- Guides the sliding rod where it leaves an electric cylinder in a motion simulator.
- Rod: 35 mm, steel, ground and hard chromed. It strokes 350 mm at up to 250 mm/s, ten hours a day, with little grease.
- Seat: a 41 mm bore in an aluminium end cap, 45 mm deep, open toward the inside of the cylinder. The rod comes through from that side.
- A wiper beyond the seat keeps dirt out.
- The leg is jointed at both ends, so side load comes only from its own weight and swing. Allow 500 N at full stroke.
- It must stay put without screws.
- Yearly need: 480.

With 500 N on 35 × 45 mm the bearing pressure is 0.32 MPa, which is light. Wear over long days with little grease matters more than strength, so I choose phosphor bronze, which runs well on hard chrome.

The bush fills the seat's 45 mm, because length keeps the rod from tilting. It is turned to 41.09 mm for a 41 mm bore, and the 0.09 mm interference holds it without screws. The bore is turned to 35.15. Pressing can close it by up to the interference, which still leaves 0.06 mm for the rod.

The wall is 3 mm. The leading outer edge is chamfered to start the press, and the bore's opposite mouth to let the rod in.

Outside and bore are turned from cored bar in one chucking, so they run true to each other. The bush is then parted off, and its back is faced and chamfered.

CAD program (OpenSCAD, mm):

```openscad
// Guide bush.

$fn = 96;

PRESS = 0.09;
LEAD_IN = 0.5;
ROD_D = 35;
BUSH_D = 41;
BUSH_L = 45;

module bush() {
    outer_r = (BUSH_D + PRESS) / 2;
    bore_r = (ROD_D + 0.15) / 2;

    rotate_extrude()
        polygon([
            // Outside, chamfered at the top
            [outer_r, 0],
            [outer_r, BUSH_L - LEAD_IN],
            [outer_r - LEAD_IN, BUSH_L],
            // Bore, chamfered at its mouth at the bottom
            [bore_r, BUSH_L],
            [bore_r, LEAD_IN],
            [bore_r + LEAD_IN, 0]
        ]);
}

bush();
```
